A toy drone's rotor shaft is turned by this wheel at 4,700 rpm with 5.8 mN m, or 17 mN m if the motor stalls, and the wheel also passes the rotor's 0.42 N lift to a bush above it. With the datum on the shaft's axis at the upper face of its 3.6 mm head, the shaft has a knurl 2.57 mm across up to z 2.2 and is 2.46 mm above that, the bronze bush's face is at z 3.1, and end play should be 0.3 mm. The nylon pinion, 10.35 mm away, spans z -0.7 to 2.7 and has 9 teeth of module 0.3 and 20°, profile shift +0.5 and tip radius 1.77 mm; the reduction is 6.67 to 1, the surrounding housing leaves a radius of 10.9 mm, and the yearly need is 300,000.

Nine teeth times 6.67 gives 60. The shift is -0.5 to suit the pinion, and the 18.3 mm tip diameter stays well inside the housing. Contact ratio is 1.3.

Acetal suits a small gear that must run on little lubrication, slide on bronze and mould accurately. Tooth force is only 5.8/9 = 0.64 N, and 17/9 = 1.9 N in a stall. At the tip of a tooth 0.69 mm high and 0.54 mm thick at its root, the stall gives 6 x 1.9 x 0.69/(2 x 0.54²) = 13.5 MPa. Acetal yields at about 60 MPa, so 2 mm of face width is enough.

The hub is 2.8 mm long, which leaves the 0.3 mm end play under the bush and makes its top face the thrust bearing. The knurl stops 0.6 mm inside it, so no raised edge reaches that face. The bore is 2.47 mm, a 0.1 mm bite on the knurl, with a 0.3 mm lead-in.

A 0.9 mm web with five 3.4 mm holes saves weight. Gates on the five spokes between them fill the rim evenly and leave their marks in the recess, clear of the hub's faces.

The part in CadQuery (millimetres):

```python
"""Main gear."""

import math
import cadquery as cq

DRAFT = 1.5
LEAD_IN = 0.3  # depth of the bore's lead-in
MODULE, PINION_TEETH, WHEEL_TEETH, PRESSURE_ANGLE = 0.3, 9, 60, 20
SHIFT, PINION_TIP, WHEEL_TIP, TIP_CLEARANCE = 0.5, 1.77, 9.15, 0.12  # contact ratio 1.3, and over 1 with the centres 0.1 too far apart
WHEEL_THINNING = 0.06
MOTOR_X = -MODULE * (PINION_TEETH + WHEEL_TEETH) / 2
WHEEL_Z, WHEEL_WIDTH, WHEEL_WEB, WHEEL_RIM, WHEEL_HUB, WHEEL_WINDOWS = -11.3, 2, 0.9, 15, 4.8, (5, 5, 3.4)
END_PLAY = 0.3
CARRIER_BOTTOM = -7.9
BUSH_PROUD = 0.3
WHEEL_BORE = 2.47


def tan(degrees):
    return math.tan(math.radians(degrees))


def polar(radius, degrees):
    return radius * math.cos(math.radians(degrees)), radius * math.sin(math.radians(degrees))


def post(d, z0, z1, draft=DRAFT):
    """A boss or core pin, d across at z0, that narrows toward z1."""
    height = abs(z1 - z0)
    return cq.Solid.makeCone(d / 2, d / 2 - height * tan(draft), height, cq.Vector(0, 0, z0), cq.Vector(0, 0, z1 - z0))


def gear_outline(teeth, shift, tip, mate_tip, thinning):
    """Involute teeth, the first one on +x."""
    pressure = math.radians(PRESSURE_ANGLE)
    pitch = MODULE * teeth / 2
    base, root = pitch * math.cos(pressure), -MOTOR_X - mate_tip - TIP_CLEARANCE

    def half_angle(radius):
        roll = math.acos(base / radius)
        thick = (math.pi / 2 + 2 * shift * math.tan(pressure) - thinning / MODULE) / teeth
        return math.degrees(thick + math.tan(pressure) - pressure - math.tan(roll) + roll)

    middle = root + (tip - root) * 0.45
    outline = cq.Workplane("XY").moveTo(*polar(root, -half_angle(root)))
    for k in range(teeth):
        turn = 360 * k / teeth
        if k:
            outline = outline.lineTo(*polar(root, turn - half_angle(root)))
        outline = (
            outline
            .threePointArc(polar(middle, turn - half_angle(middle)), polar(tip, turn - half_angle(tip)))
            .lineTo(*polar(tip, turn + half_angle(tip)))
            .threePointArc(polar(middle, turn + half_angle(middle)), polar(root, turn + half_angle(root)))
        )
    return outline.close()


WHEEL_HUB_LENGTH = CARRIER_BOTTOM - BUSH_PROUD - END_PLAY - WHEEL_Z

count, radius, d = WHEEL_WINDOWS
gear = gear_outline(WHEEL_TEETH, -SHIFT, WHEEL_TIP, PINION_TIP, WHEEL_THINNING).extrude(WHEEL_WIDTH)
for z, way in ((0, 1), (WHEEL_WIDTH, -1)):
    gear = gear.cut(cq.Workplane(obj=post(WHEEL_RIM, z, z + way * (WHEEL_WIDTH - WHEEL_WEB) / 2)))

hub = cq.Workplane("XY").circle(WHEEL_HUB / 2).extrude(WHEEL_HUB_LENGTH)
windows = cq.Workplane("XY").polarArray(radius, 0, 360, count).circle(d / 2).extrude(WHEEL_HUB_LENGTH)
bore = cq.Workplane("XY").circle(WHEEL_BORE / 2).extrude(WHEEL_HUB_LENGTH)
lead_in = cq.Workplane(obj=post(WHEEL_BORE + 2 * LEAD_IN * tan(30), 0, LEAD_IN, 30))  # leads the knurl in

result = gear.union(hub).cut(windows).cut(bore).cut(lead_in)
```
